- Closes a trim-weight pocket in the flat flank of a foam float, and can be taken off at the quayside to change the weight.
- Datum: the pocket's centre. The opening is 147 mm long and 27 mm high.
- Two M5 threaded inserts lie flush with the flank, 82.5 mm to either side of the datum.
- The weight behind it is a loose steel bar of up to 0.24 kg, which may press outward at 3.5 g.
- Room: the flank is flat over a height of 41.5 mm. Metal tabs stand 100 mm from the datum at one end and 114 mm at the other.
- The flank rubs along quay walls, so nothing should catch.
- Sea water and sunlight; steel and aluminium parts are near.
- 140 a year.

The load is only 0.24 × 9.81 × 3.5 = 8 N, so weight and corrosion decide. Acetal doesn't corrode and needs no anode. At 5 mm thick the plate weighs 51 g, where steel would weigh over 280 g.

It is laser-cut from black sheet, 194 × 41 mm with 5 mm corners. That covers the opening by 7 mm above and below and by more than 23 mm at the ends, and stays 3 mm clear of the nearer tab.

The two holes, 165 mm apart, are countersunk for M5, so the heads lie flush and don't catch on a wall. The countersink goes 2.9 mm deep and leaves 2.1 mm of plate under it.

The plate lies on the flank, where a square edge would stand 5 mm proud all round and could catch. So the outer edge has a 45° bevel 4 mm deep, routed after the laser cut. That leaves a step of 1 mm, and the bevel stays 4.9 mm clear of the countersinks. The corners are 5 mm because the bevel wouldn't run smoothly round 3 mm ones.

CAD program (build123d, mm):

```python
"""Side plate."""

from build123d import *

SIDE_L, SIDE_H, SIDE_T, SIDE_PITCH = 194, 41, 5, 165  # side plates
SIDE_CORNER, SIDE_BEVEL = 5, 4  # the bevel lets the edge slide along a quay wall; the corner must be larger than it
PITCH = {3: 0.5, 4: 0.7, 5: 0.8, 6: 1, 8: 1.25, 10: 1.5}
CLEAR = {3: 3.4, 4: 4.5, 5: 5.5, 6: 6.6, 8: 9, 10: 11}
SUNK_HEAD = {d: 2.24 * d for d in PITCH}
SIDES = (-1, 1)  # toward the plate's two ends

with BuildPart() as plate:
    with BuildSketch():
        RectangleRounded(SIDE_L, SIDE_H, SIDE_CORNER)
    extrude(amount=SIDE_T)
    chamfer(plate.edges().group_by(Axis.Z)[-1], SIDE_BEVEL)
    with Locations(*[(s * SIDE_PITCH / 2, 0, SIDE_T) for s in SIDES]):
        CounterSinkHole(CLEAR[5] / 2, SUNK_HEAD[5] / 2, counter_sink_angle=90)

result = plate.part
```
